This is the fixed, inner-toothed ring of an 80:1 strain wave reducer. Depths run from its front face, along the gear's axis.

- Meshes with a flexible steel gear (32 to 36 HRC): 160 outer teeth, module 0.27, tip circle 43.56 mm when round, convex R1.8 flanks at 19.5° on the pitch circle, teeth 0.1 mm thinner than half a pitch.
- That gear is sprung outward at two opposite places: 0.31 mm at depth 0, 0.27 at 3.1 and 0.19 at 9. Its teeth are full to depth 5 and fade out by 11. From depth 3.1 forward its tooth gaps, flanks included, are cut steadily deeper, by 0.04 mm at depth 0, which offsets the greater spring there.
- No backlash in the mesh.
- Housing seat at depth 6.5: pilot bore 48 H7 running on behind it, 12 M3 screws on 54 mm, room for 60 mm outside.
- Must come out of the close pilot from the front.
- Reacts 22 Nm rated, 87 Nm momentary; greased.
- 3,000 a year.

The ring needs two teeth more than its partner: 162 at module 0.27, a pitch circle of 43.74 mm. That is the partner's 43.2 plus twice the 0.27 deflection.

Ductile iron suits greased running against tempered steel, because its graphite helps the flanks run in. The ring is turned from hollow cast bar. The teeth are open at both ends, so a broach passes straight through.

The flanks are concave, R3.6, to bed the partner's R1.8. Tips rounded by R0.35 lead entering teeth in. The teeth take the 0.1 mm that the partner gives up, and each gap is 0.001 mm narrower still, for preload.

The teeth run 9 mm deep, through a 2.5 mm spigot that fills the pilot. About 1.85 mm of iron remains between tooth roots and the spigot's outside, and 3.1 mm between roots and bolt holes. Two M3 threads on the bolt circle, opposite each other, jack the ring out.

The model, in FreeCAD:

```python
"""Circular spline."""

import FreeCAD as App
import Part
from FreeCAD import Vector
from math import asin, cos, pi, radians, sin

RATIO = 80
FLEX_TEETH = 2 * RATIO
SPLINE_TEETH = FLEX_TEETH + 2
MODULE = 0.27
ADDENDUM = 0.18
PRESSURE_ANGLE = 19.5  # at the pitch circle
PRELOAD = 0.001  # comes off the width of every gap; the cam is finished to suit the gauged splines
THINNING = 0.1  # the flexspline's teeth give this much of the pitch to the circular spline's, for a wide root where it bends
TEETH_L = 9  # of the circular spline
SPLINE_CONVEX_R = 0.35  # leads the entering teeth in, so that no tip lands on a tip
SPLINE_CONCAVE_R = 3.6
SPLINE_CONCAVE_ANGLE = 4
BOLTS = 12
BOLT_HOLE_D = 3.5
HOLE_CHAMFER = 0.2
EDGE = 0.3  # edge break and lead-in
M3 = 3
SPLINE_D = 60  # h7
SPLINE_W = 6.5
SPLINE_BOLT_CIRCLE = 54
SPLINE_BOLT_ANGLE = 180 / BOLTS  # from the two jacking threads
SPIGOT_D = 48  # h7, centres the ring in the joint's housing
SPLINE_TIP_D = MODULE * SPLINE_TEETH - 2 * ADDENDUM

ORIGIN = Vector(0, 0, 0)
Z_AXIS = Vector(0, 0, 1)


def revolved(*points):
    """A solid of revolution about Z from the (radius, z) corners of its section."""
    corners = [Vector(r, 0, z) for r, z in points]
    return Part.Face(Part.makePolygon(corners + corners[:1])).revolve(ORIGIN, Z_AXIS, 360)


def bolt_hole(diameter, angle):
    """A through hole on the bolt circle, chamfered at both faces."""
    r = diameter / 2
    hole = revolved(
        (0, 0),
        (r + HOLE_CHAMFER, 0),
        (r, -HOLE_CHAMFER),
        (r, -SPLINE_W + HOLE_CHAMFER),
        (r + HOLE_CHAMFER, -SPLINE_W),
        (0, -SPLINE_W),
    )
    hole.translate(Vector(SPLINE_BOLT_CIRCLE / 2, 0, 0))
    return hole.rotated(ORIGIN, Z_AXIS, angle)


def spline_gap():
    """One gap on +X. Each flank is a convex arc above the pitch circle, and a concave arc below it; the root is round."""
    at_pitch = Vector(MODULE * SPLINE_TEETH / 2, (pi * MODULE / 2 - THINNING - PRELOAD) / 2, 0)
    pressure = radians(PRESSURE_ANGLE)
    past_tip = asin(sin(pressure) + (ADDENDUM + 0.01) / SPLINE_CONVEX_R)
    at_root = pressure + radians(SPLINE_CONCAVE_ANGLE)

    def on_flank(radius, angle):
        """The point where the flank's arc of this radius has this slope to X."""
        return at_pitch + Vector(sin(angle) - sin(pressure), cos(angle) - cos(pressure), 0) * radius

    def mirrored(point):
        return Vector(point.x, -point.y, 0)

    head = on_flank(-SPLINE_CONVEX_R, past_tip)
    head_middle = on_flank(-SPLINE_CONVEX_R, (pressure + past_tip) / 2)
    foot = on_flank(SPLINE_CONCAVE_R, at_root)
    foot_middle = on_flank(SPLINE_CONCAVE_R, (pressure + at_root) / 2)
    in_air = head - Vector(ADDENDUM, 0, 0)
    root_r = foot.y / cos(at_root)
    root = Vector(foot.x + root_r * (1 - sin(at_root)), 0, 0)

    curves = [
        Part.LineSegment(in_air, head),
        Part.Arc(head, head_middle, at_pitch),
        Part.Arc(at_pitch, foot_middle, foot),
        Part.Arc(foot, root, mirrored(foot)),
        Part.Arc(mirrored(foot), mirrored(foot_middle), mirrored(at_pitch)),
        Part.Arc(mirrored(at_pitch), mirrored(head_middle), mirrored(head)),
        Part.LineSegment(mirrored(head), mirrored(in_air)),
        Part.LineSegment(mirrored(in_air), in_air),
    ]
    return Part.Face(Part.Wire([curve.toShape() for curve in curves]))


tip, spigot, outside = SPLINE_TIP_D / 2, SPIGOT_D / 2, SPLINE_D / 2
spline = revolved(
    (tip, -EDGE),
    (tip + EDGE, 0),
    (outside - EDGE, 0),
    (outside, -EDGE),
    (outside, -SPLINE_W + EDGE),
    (outside - EDGE, -SPLINE_W),
    (spigot, -SPLINE_W),
    (spigot, -TEETH_L + EDGE),
    (spigot - EDGE, -TEETH_L),
    (tip + EDGE, -TEETH_L),
    (tip, -TEETH_L + EDGE),
)

# Bolt holes and the two M3 jacking threads, chamfered at both faces
holes = [bolt_hole(BOLT_HOLE_D, SPLINE_BOLT_ANGLE + i * 360 / BOLTS) for i in range(BOLTS)]
holes += [bolt_hole(M3, angle) for angle in (0, 180)]
spline = spline.cut(holes)

# Inner teeth, a gap on +X
gap = spline_gap().extrude(Vector(0, 0, -TEETH_L))
spline = spline.cut([gap.rotated(ORIGIN, Z_AXIS, i * 360 / SPLINE_TEETH) for i in range(SPLINE_TEETH)])

result = spline
Part.show(result)
```
